- Covers the hot aluminium block of a tube shaker, and is what the user grips to lift block and cover, 0.8 kg together.
- Datum: the block's underside and centre.
- Block: 126 × 78 mm, 33.5 mm high including a 126 × 108 mm foot 4 mm thick. It can be bored between wells.
- Wells: 8 × 5 at 16 mm pitch, 11.1 mm across.
- Four M4 screws at (±48, ±50) mm hold the block down. Their 7 mm heads are tightened from above to 0.5 N m.
- Deck: a rubber trough reaches 68 × 59 mm from the orbit's centre, its rim 1.5 mm below the datum. Cover it throughout the 1.5 mm orbit. A housing rim stands 89 mm to the left and 65 mm behind.
- Block at up to 105 °C; spills; washing.
- 1,500 a year.

ABS softens at about the block's 105 °C, so the cover is injection-moulded in polycarbonate.

- **Walls:** 2 mm, with 2.5 mm on top. Below the stepped top they stand at least 3 mm off the block's sides, and that air keeps heat in and the grip cooler.
- **Hot top:** it lies on the block without an air gap. Polycarbonate 2.5 mm thick passes about 0.2/0.0025 = 80 W/(m² K) and a room at 25 °C takes about 10, so the top reaches 25 + 80 × 80/(80 + 10) = 96 °C and can burn at a touch. So can the flange, which is as thick and lies on the foot. A cooler grip doesn't warn of either, so a hot-surface symbol 12 mm high stands on the front flange, between the screws that the user undoes before lifting. It is raised 0.5 mm and printed yellow, so it can still be read when the print wears. On the flange it draws with the mould; on the front wall it would need a slide. The instructions must tell the user to let the block cool to 50 °C before lifting it.
- **Flange:** 166 × 120 mm, bowed to 126 mm in the middle, so it covers the trough at every point of the orbit. Its underside is 0.5 mm above the datum and clears the rubber.
- **Well mouths:** 11.5 mm, so an error of up to 0.2 mm in position leaves the 11.1 mm well clear. They flare to 12.8 mm to guide the tube.
- **Screw holes:** 6.4 mm, for brass sleeves. At 0.5 N m each screw pulls with about 500/(0.2 × 4) = 625 N, which hot plastic would creep under.
- **Pegs:** two, 8 mm long, enter the block between wells and take tapping screws from below. The top stays free of screw holes.

The sides taper by 1 to 2° for release.

The part in build123d (millimetres):

```python
"""Jacket."""

from functools import cache
from build123d import *

PITCH, COLUMNS, ROWS = 16, 8, 5
WELL_D = 11.1
BLOCK_H = 33.5
JACKET, JACKET_STEP, SHOULDER_H, JACKET_WALL, JACKET_TOP = (137.5, 91), 2, 31, 2, 2.5
DIMPLE_D, DIMPLE_AT = 4, (0, -8)
FLANGE, FLANGE_BOW, FLANGE_H, FLANGE_GAP = (166, 120), 3, 6.5, 0.5
BLOCK_SCREWS = [(x, y) for y in (-50, 50) for x in (-48, 48)]
LIMITER_D = 6.4
PEGS = [(-32, -8), (32, 8)]
PEG_D = 6
PEG_H = 8
SIGN_T, SIGN_AT = 0.5, (0, -59.5)  # height, and the middle of its lower edge on the front flange
WELLS = [((i - (COLUMNS - 1) / 2) * PITCH, (j - (ROWS - 1) / 2) * PITCH) for j in range(ROWS) for i in range(COLUMNS)]
UP = (Align.CENTER, Align.CENTER, Align.MIN)
CENTRE = [(0, 0)]


def rod(d, z0, z1, at=CENTRE):
    """Cylinders between two heights."""
    with BuildPart(mode=Mode.PRIVATE) as rods:
        with Locations(*[(x, y, min(z0, z1)) for x, y in at]):
            Cylinder(d / 2, abs(z1 - z0), align=UP)
    return rods.part


def revolved(profile, at=CENTRE):
    """Bodies turned about z from (radius, height) points."""
    with BuildPart(mode=Mode.PRIVATE) as body:
        with BuildSketch(Plane.XZ):
            Polygon(*profile, align=None)
        revolve(axis=Axis.Z)
    return Part() + [Pos(x, y) * body.part for x, y in at]


def slab(size, r, z0, z1, taper=0, at=(0, 0)):
    """A rounded rectangle at z0 that narrows by taper on its way to z1."""
    with BuildPart(mode=Mode.PRIVATE) as body:
        with BuildSketch(Plane.XY.offset(z0)):
            with Locations(at):
                RectangleRounded(*size[:2], r) if r else Rectangle(*size[:2])
        extrude(amount=abs(z1 - z0), dir=(0, 0, z1 - z0), taper=taper)
    return body.part


def grown(size, by):
    return size[0] + 2 * by, size[1] + 2 * by


def flange_outline(z, inset):
    x, y = FLANGE[0] / 2 - inset, FLANGE[1] / 2 - inset
    with BuildSketch(Plane.XY.offset(z), mode=Mode.PRIVATE) as outline:
        with BuildLine():
            for s in (-1, 1):
                ThreePointArc((-s * x, s * y), (0, s * (y + FLANGE_BOW)), (s * x, s * y))
                Line((s * x, s * y), (s * x, -s * y))
        make_face()
        fillet(outline.vertices(), 3 - inset)
    return outline.sketch


def jacket_form(inset):
    """Flange, tall wall and stepped top; inset by the wall, it is the room for the block."""
    under = JACKET_TOP if inset else 0
    with BuildPart(mode=Mode.PRIVATE) as form:
        loft([flange_outline(FLANGE_GAP, inset), flange_outline(FLANGE_H - under, inset + 0.2)])
        add(slab(grown(JACKET, -inset), 3 - inset, FLANGE_H - under, SHOULDER_H - under, 1))
        add(slab(grown(JACKET, -inset - JACKET_STEP - 0.5), 3 - inset, SHOULDER_H - under, BLOCK_H + JACKET_TOP - under, 2))
        if not inset:
            for z, r in ((FLANGE_H, 1.5), (SHOULDER_H, 0.6), (BLOCK_H + JACKET_TOP, 1)):
                fillet(form.faces().filter_by(Plane.XY).filter_by_position(Axis.Z, z - 0.1, z + 0.1)[0].outer_wire().edges(), r)
    return form.part


def wave(z, w):
    """The outline of one heat wave, w wide."""
    with BuildSketch(Plane.XY.offset(z), mode=Mode.PRIVATE) as outline:
        with BuildLine():
            left, right = [Spline((x, 3.6 - w / 2), (x + 0.4, 4.1), (x - 0.4, 5.8), (x, 6.3 + w / 2)) for x in (-w / 2, w / 2)]
            Line(left @ 0, right @ 0)
            Line(left @ 1, right @ 1)
        make_face()
    return outline.sketch


def hot_sign():
    """The hot-surface symbol: a raised triangle, with three waves over a bar left open in it; its edges slope for release."""
    low, high = FLANGE_H - SIGN_T, FLANGE_H + 2 * SIGN_T
    with BuildPart(mode=Mode.PRIVATE) as heat:
        loft([wave(low, 0.6), wave(high, 0.9)])
    with BuildPart(mode=Mode.PRIVATE) as sign:
        with BuildSketch(Plane.XY.offset(FLANGE_H)) as triangle:
            Polygon((-7.5, 0), (7.5, 0), (0, 13), align=None)
            fillet(triangle.vertices(), 1)  # leaves it 12 high
        extrude(amount=SIGN_T, taper=5)
        add(slab((8, 0.9), 0, high, low, 5, (0, 2)), mode=Mode.SUBTRACT)
        add([Pos(x, 0) * heat.part for x in (-2.2, 0, 2.2)], mode=Mode.SUBTRACT)
    return Pos(*SIGN_AT) * sign.part


@cache
def make_jacket():
    top, mouth = BLOCK_H + JACKET_TOP, WELL_D / 2 + 0.2
    with BuildPart() as jacket:
        add(jacket_form(0))
        add(jacket_form(JACKET_WALL), mode=Mode.SUBTRACT)
        add(revolved([(0, BLOCK_H), (mouth, BLOCK_H), (mouth + 0.05, top - 0.6), (mouth + 0.65, top), (0, top)], WELLS), mode=Mode.SUBTRACT)
        add(rod(LIMITER_D, 0, FLANGE_H, BLOCK_SCREWS), mode=Mode.SUBTRACT)
        add(hot_sign())
        add(revolved([(1.2, BLOCK_H - PEG_H), (PEG_D / 2 - 0.1, BLOCK_H - PEG_H), (PEG_D / 2, BLOCK_H), (1.1, BLOCK_H)], PEGS))
        add(revolved([(0, top - 0.4), (DIMPLE_D / 4, top - 0.4), (DIMPLE_D / 2, top), (0, top)], [DIMPLE_AT]), mode=Mode.SUBTRACT)
    return jacket.part


result = make_jacket()
```
